The pedestal of a medical cart holds mains electronics. This panel closes one end of it, below an overhanging shelf.

Datum: the middle of the panel's bottom edge, on the cart's platform; x across, z up.

- Two steel posts behind it have M4 threads at x = ±130, z = 49.5, 339.5 and 629.5.
- The side skins, 1.5 mm thick, turn round the corners and end at x = ±112, between panel and posts. Their end faces are flat out to x = ±150.
- The shelf's rails pass overhead, with their undersides at z = 708.
- Three button cables of up to 4.5 mm pass through near the top, at x = 70, z = 676, and must not chafe.
- The panel needs its own earth wire, reached from inside.
- Wiped with disinfectant. It carries no load but a knock or a knee.
- Ten a year.

Nothing here needs depth, so the panel is a flat blank of 1.5 mm 5052 sheet, laser cut and powder coated, with no bends.

It is 292 mm wide. That laps each skin by 34 mm, so the same six screws clamp panel and skin to the posts, and its edges stay 4 mm inside the flat. At 706 mm high it clears the rails by 2 mm.

The screw holes are 5 mm for M4, which takes up the scatter of threads set in a welded frame. A 20 mm hole takes a grommet with a 14 mm bore, enough for the three cables side by side.

Powder coating insulates, so the screws cannot be trusted as an earth. A 4 mm hole at the top centre takes a pressed stud for the wire. The stud goes in before coating, with its thread masked, so that it bites into bare metal.

The part in build123d (millimetres):

```python
"""End panel, drawn flat as seen from outside: x to the right, y up (the brief's z), z through the sheet, with the outside at SHEET_T."""

import math
from build123d import *

DECK_Z, PAD_T = 900, 20
TUBE = 40
SHEET_T = 1.5
BAND_H = 80
DECK_T = 12
SHELF_Z = DECK_Z - PAD_T
PLATFORM_Z = 120
PANEL_HALF = 146
POST_Y = 130
RAIL_Z = SHELF_Z - DECK_T - TUBE / 2
PANEL_H = RAIL_Z - TUBE / 2 - 2 - PLATFORM_Z
SKIN_H = SHELF_Z - BAND_H - 1 - PLATFORM_Z  # height of the side skins; the screws are centred on its middle
SKIN_SCREWS_Z = [SKIN_H / 2 + k * 290 for k in (-1, 0, 1)]  # above the platform
PANEL_EARTH_AT = (0, PANEL_H - 30)
PANEL_GROMMET = (70, PANEL_H - 30)
GROMMET_HOLE = 20
XY = Plane.XY
FOOTED = (Align.CENTER, Align.CENTER, Align.MIN)


def outline(chain, inset=0, z=0, least=0):
    """The face inside a chain of circles, drawn in by inset; outer corners keep the radius `least`."""
    lines = []
    for (x0, y0, r0), (x1, y1, r1) in zip(chain, chain[1:] + chain[:1]):
        angle = math.atan2(y1 - y0, x1 - x0) - math.acos((r0 - r1) / math.hypot(x1 - x0, y1 - y0))
        normal = Vector(math.cos(angle), math.sin(angle))
        lines.append((normal, normal.X * x0 + normal.Y * y0 + r0 - inset))
    arcs = []
    for k, (x, y, r) in enumerate(chain):
        (a, da), (b, db) = lines[k - 1], lines[k]
        radius, centre = (r - inset if r < 0 else max(r - inset, least) if r else 0), Vector(x, y, z)
        if radius != r - inset:
            cross = a.X * b.Y - a.Y * b.X
            centre = Vector(((da - radius) * b.Y - (db - radius) * a.Y) / cross, ((db - radius) * a.X - (da - radius) * b.X) / cross, z)
        arcs.append((centre + a * radius, Vector(-a.Y, a.X), centre + b * radius))
    edges = []
    for (start, way, end), following in zip(arcs, arcs[1:] + arcs[:1]):
        if (end - start).length > 1e-6:
            edges.append(Edge.make_tangent_arc(start, way, end))
        edges.append(Edge.make_line(end, following[0]))
    return Face(Wire(edges))


def oblong(x0, x1, y0, y1, radius=0):
    """The chain of a rectangle with round corners."""
    return [(x1 - radius, y0 + radius, radius), (x1 - radius, y1 - radius, radius), (x0 + radius, y1 - radius, radius), (x0 + radius, y0 + radius, radius)]


def pad(face, z0, z1, plane=XY, mode=Mode.ADD):
    """Extrudes a sketch, or a chain, between two heights."""
    face = outline(face) if isinstance(face, list) else face
    extrude(plane.offset(z0).location * face, z1 - z0, dir=plane.z_dir, mode=mode)


def drill(points, d, z0, z1, plane=XY):
    with Locations(*[plane.location * Pos(x, y, min(z0, z1)) for x, y in points]):
        Cylinder(d / 2, abs(z1 - z0), align=FOOTED, mode=Mode.SUBTRACT)


def panel_screws():
    return [(x, z) for x in (-POST_Y, POST_Y) for z in SKIN_SCREWS_Z]


def panel_blank():
    with BuildPart() as panel:
        pad(oblong(-PANEL_HALF, PANEL_HALF, 0, PANEL_H, 3), 0, SHEET_T)
        drill(panel_screws(), 5, 0, SHEET_T)
        drill([PANEL_EARTH_AT], 4, 0, SHEET_T)
    return panel.part


with BuildPart() as panel:
    add(panel_blank())
    drill([PANEL_GROMMET], GROMMET_HOLE, 0, SHEET_T)

result = panel.part
```
